The rear bridge closes the outlet of a fan tray and holds its floating connector board. Let y = 0 be the face that the board lies against, z = 0 the tray's underside, x = 0 the middle.

Board and film are centred at z 18 and shift 1 every way. The board is 40 wide within 5 of its centre height, narrowing to 20 wide at 13 above and below. Solder tails need 12 x 6 at its centre; fan headers, 10.6 x 6 with play, come through at z 8.5 and 27.5. Two M3 x 0.5 shoulder screws hold it at x ±14, z 18. Plugging pushes it forward with 50 N.

The carrier is 96.2 wide inside, with wall holes at y -8.5, z 34.5, and floor slots 6.6 x 1.1 at x ±11.6, y -0.45. Its floor is 0.9 thick. The fans end at y -18.5, but their M3 screws run on to y -12.4, at x ±10 and ±42, z 5 and 37. Let through 8.3 l/s but no 12 mm finger. Height limit 41.5; quantity 40,000 a year.

Plugging force sets the layout. It arrives at z 18, between rivets at z 34.5 and the floor, so two tabs 6 wide drop into the floor's slots and take 50 x 16.5 / 34 = 24 N. Without them the wall's foot would be free to swing forward.

The rest is a wall with a top flange 14.5 deep and two side flanges, in galvanised DX51D 0.9 thick from a progressive die.

Six slots let the air out. They are 10.5 high, which stops the finger, and open about 1,720 mm² in all. The middle pair starts further out, at x 20.5, to clear the board's widest part.

The three windows are the stated spaces plus 1 all round, so the board can float without touching their edges. A thread in 0.9 sheet would have under two turns. Drawn collars bring it to 1.9, nearly four turns, and they point forward so that the board's side stays flat.

The model, in FreeCAD:

```python
"""Rear bridge. The back of its wall is y = 0.

BRIDGE_Y, BRIDGE_RIVET and BRIDGE_MARK count y from the front of the tray's faceplate.
"""

import FreeCAD as App
import Part
from FreeCAD import Vector

T = 0.9
R = 1.0
BEND = R + T
CORNER, NOTCH_R = 0.5, 1  # punched corners, small and large
WIDTH, HEIGHT = 98, 41.5  # the floor runs unbroken under the fans, and the steel stands 0.5 over them
INSIDE = WIDTH / 2 - T
PLAY = 0.1  # between sheets that nest; the rivets close it
NESTED = INSIDE - PLAY
M3 = 3
RIVET_HOLE = 2.8
MARK_LEG, MARK_WIDTH, MARK_DEPTH, MARK_GAP = 5, 0.4, 0.2, 1.8  # the two coined strokes of a label's corner stand apart
BRIDGE_RIVET = (87, HEIGHT - 7)  # (y, z) in each wall
SKIRT = 11.5  # depth of the side flanges
BOARD_Z = 18
FLOAT = 1
BOARD_SCREWS = [(-14, 0), (14, 0)]
HEADER_YS = (-9.5, 9.5)
LEAD_WINDOW, HEADER_WINDOW = (12, 6), (10.6, 6)  # in the film; those in the wall are larger by the float
CUT_OUTS = [(0, *LEAD_WINDOW)] + [(y, *HEADER_WINDOW) for y in HEADER_YS]
BRIDGE_Y = (81, 95.5)
BRIDGE_HALF = NESTED - BEND
BRIDGE_MARK = (-24, 92.3)
VENT_END, VENT_HEIGHT, VENTS = 44.6, 10.5, [(15.6, 32), (20.5, 20), (15.6, 8)]  # (inner x, z); too low for a finger
SMALL_HOLES, SMALL_D = [(-11.6, 34), (11.6, 34)], 2
COLLAR = 1  # drawn and tapped M3, for the board's screws
TAB_X, TAB_WIDTH = 11.6, 6  # the tabs lead the mating force into the floor
EPS = 0.01


def fillet(shape, radius, chosen):
    """Round the edges whose midpoint is chosen."""
    return shape.makeFillet(radius, [e for e in shape.Edges if chosen(e.CenterOfMass)])


def window(points, width, height, radius):
    """Punches for rounded openings in the wall, centred on each (x, z)."""
    punches = []
    for x, z in points:
        box = Part.makeBox(width, T, height, Vector(x - width / 2, -T, z - height / 2))
        punches.append(fillet(box, radius, lambda c: abs(c.y + T / 2) < EPS))
    return punches


def pins(points, diameter, length):
    """Cylinders from the back of the wall forwards, on each (x, z)."""
    return [Part.makeCylinder(diameter / 2, length, Vector(x, 0, z), Vector(0, -1, 0)) for x, z in points]


front, wing_end = BRIDGE_Y[0] - BRIDGE_Y[1], -BEND - T
tips = HEIGHT - SKIRT

# wall and top
corner = Vector(-BRIDGE_HALF, front, T)
outer = Part.makeBox(2 * BRIDGE_HALF, -front, HEIGHT - T, corner)
outer = fillet(outer, BEND, lambda c: c.y > -EPS and c.z > HEIGHT - EPS)
inner = Part.makeBox(2 * BRIDGE_HALF, -front - T, HEIGHT - 2 * T, corner)
inner = fillet(inner, R, lambda c: c.y > -T - EPS and c.z > HEIGHT - T - EPS)
bridge = outer.cut(inner)

# top and side flanges, with rounded tips
length = wing_end - front
outer = Part.makeBox(2 * NESTED, length, SKIRT, Vector(-NESTED, front, tips))
outer = fillet(outer, BEND, lambda c: abs(c.x) > NESTED - EPS and c.z > HEIGHT - EPS)
inner = Part.makeBox(2 * (NESTED - T), length, SKIRT - T, Vector(-NESTED + T, front, tips))
inner = fillet(inner, R, lambda c: abs(c.x) > NESTED - T - EPS and c.z > HEIGHT - T - EPS)
wings = outer.cut(inner)
wings = fillet(
    wings,
    CORNER,
    lambda c: c.z < tips + EPS and (c.y < front + EPS or c.y > wing_end - EPS),
)
bridge = bridge.fuse(wings)

# tabs into the floor
tabs = [
    Part.makeBox(TAB_WIDTH, T, T - PLAY, Vector(x - TAB_WIDTH / 2, -T, PLAY))
    for x in (-TAB_X, TAB_X)
]
bridge = bridge.fuse(tabs).removeSplitter()

for x, z in VENTS:
    places = [(side * (x + VENT_END) / 2, z) for side in (-1, 1)]
    bridge = bridge.cut(window(places, VENT_END - x, VENT_HEIGHT, NOTCH_R))
for y, width, height in CUT_OUTS:
    bridge = bridge.cut(window([(0, BOARD_Z - y)], width + 2 * FLOAT, height + 2 * FLOAT, CORNER))
bridge = bridge.cut(pins(SMALL_HOLES, SMALL_D, T))

screws = [(x, BOARD_Z - y) for x, y in BOARD_SCREWS]
bridge = bridge.fuse(pins(screws, M3 + T, T + COLLAR))
bridge = bridge.cut(pins(screws, M3, T + COLLAR))

# label corner
mark_x, mark_y = BRIDGE_MARK[0], BRIDGE_MARK[1] - BRIDGE_Y[1]
marks = [
    Part.makeBox(
        MARK_LEG - MARK_GAP,
        MARK_WIDTH,
        MARK_DEPTH,
        Vector(mark_x + MARK_GAP, mark_y - MARK_WIDTH / 2, HEIGHT - MARK_DEPTH),
    ),
    Part.makeBox(
        MARK_WIDTH,
        MARK_LEG,
        MARK_DEPTH,
        Vector(mark_x - MARK_WIDTH / 2, mark_y - MARK_LEG, HEIGHT - MARK_DEPTH),
    ),
]
bridge = bridge.cut(marks)

# rivet holes through both side flanges
rivets = Part.makeCylinder(
    RIVET_HOLE / 2,
    WIDTH,
    Vector(-WIDTH / 2, BRIDGE_RIVET[0] - BRIDGE_Y[1], BRIDGE_RIVET[1]),
    Vector(1, 0, 0),
)
bridge = bridge.cut(rivets)

result = bridge.removeSplitter()
Part.show(result)
```
